The electronics of a 90 g EEG headset sit in a flat pod beside the head. This is the half towards the head.

Datum: joint plane X = 0, head towards -X; Y back, Z up.
- The other half's edge follows (Y, Z, corner radius): (2, 14, 3), (32, 0, 20), (123, 0, 8), (123, 49, 5), (72, 46, 60), (2, 38, 3).
- Its bosses, with holes for 2.2 x 6.5 screws, end at X = -1.3 at (12, 26), (115, 9) and (115, 41).
- A headband 17 x 2.6 mm, centred on X = 0, enters at the front at Z = 26 and is fixed round the first boss.
- Two 0.8 mm leads of a wired signal tap leave beside the band at Z = 31; their notch, 1.8 mm wide, reaches 2.8 mm into each half.
- A cell holder 9 mm deep is stuck inside and must end before X = 3.
- Half openings at the top: switch knob at Y = 24, lamp at Y = 34.
- Two ear leads leave at (107, 28) in a grommet with a 3.2 mm seat.
- Nothing may scratch the head; depth up to 10 mm.
- Yearly need: 2,000.

The cell holder sets the depth. With the inside at X = -6.4 its 9 mm end at 2.6, and a 1.6 mm wall brings the outside to X = -8. I mould the shell in ABS, which is tough enough for a 90 g headset and takes adhesive for the parts stuck inside. Sides drafted by 3° let it draw straight.

Screws come from the head side, so their heads must be sunk. Each 7 mm boss holds a well, 4.9 mm wide at the mouth, that stops at X = -2.8. Between the well and the boss's end at -1.3 there is a 1.5 mm seat, and a 6.5 mm screw then enters the other half by 5 mm. The front boss ends level with the band's inner face and carries it.

The openings for band, tap leads, switch and lamp are cut into the rim and shared with the other half, so none needs a slide. The grommet's hole lies in the draw direction. The outer edge is rounded by 2.4 mm where it faces the head.

The model, in CadQuery:

```python
"""Pod inner shell."""

import cadquery as cq

POD_HALF, POD_WALL, POD_DRAFT = 8.0, 1.6, 3
POD_OUTLINE = [(2, 14, 3), (32, 0, 20), (123, 0, 8), (123, 49, 5), (72, 46, 60), (2, 38, 3)]  # Y, Z, corner radius
POD_SCREWS = [(12, 26), (115, 9), (115, 41)]
BAND_Z = 26.0
BAND_W = 17.0
BAND_THICK = 2.6
LEAD_GROMMET_D = 3.2
POD_SWITCH_Y, POD_LAMP_Y, EAR_LEADS, TAP_LEAD_Z = 24.0, 34.0, (107.0, 28.0), 31.0


def outline(corners):
    """A polygon of (y, z, corner radius)."""
    wire = cq.Wire.makePolygon([cq.Vector(0, y, z) for y, z, r in corners], close=True)
    for y, z, r in corners:
        corner = cq.Vector(0, y, z)
        vertex = min(wire.Vertices(), key=lambda v: (v.Center() - corner).Length)
        wire = wire.fillet2D(r, [vertex])
    return wire


def pod_form(inset):
    """The solid form of the shell, that far inside its skin."""
    form = cq.Workplane("YZ").newObject([outline(POD_OUTLINE)]).toPending()
    if inset:
        form = form.offset2D(-inset)
    return form.extrude(-(POD_HALF - inset), taper=POD_DRAFT).faces("<X").edges().fillet(2.4 - inset)


def make_peg(y, z, x0, x1, d0, d1):
    return cq.Workplane(
        obj=cq.Solid.makeCone(d0 / 2, d1 / 2, x1 - x0, cq.Vector(x0, y, z), cq.Vector(1, 0, 0))
    )


POD_NOSE = POD_OUTLINE[0][0]
POD_SEAT_X, POD_WELL_X = -1.3, -2.8  # where the bosses meet, and where the screw heads bear


def make_pod_windows():
    """Split between both shells: band, the tap's lead beside it, switch knob and lamp."""
    return [
        cq.Workplane("YZ").center(y, z).rect(l, h).extrude(half, both=True, taper=5)
        for y, z, l, h, half in (
            (POD_NOSE + 1, BAND_Z, 6, BAND_W + 0.3, BAND_THICK / 2),
            (POD_NOSE + 1, TAP_LEAD_Z, 6, 1.8, 2.8),
            (POD_SWITCH_Y, 40, 7, 6, 1.8),
            (POD_LAMP_Y, 41, 2.4, 5, 1.2),
        )
    ]


wall = POD_WALL - POD_HALF
p = pod_form(0).cut(pod_form(POD_WALL))
for y, z in POD_SCREWS:
    p = (
        p.union(make_peg(y, z, wall - 0.5, POD_SEAT_X, 7.2, 7.0))
        .cut(make_peg(y, z, -POD_HALF, POD_WELL_X, 4.9, 4.7))
        .cut(make_peg(y, z, -POD_HALF, 0, 2.5, 2.4))
    )
p = p.cut(make_peg(*EAR_LEADS, -POD_HALF, wall + 0.1, LEAD_GROMMET_D, LEAD_GROMMET_D + 0.1))
for window in make_pod_windows():
    p = p.cut(window)

result = p
```
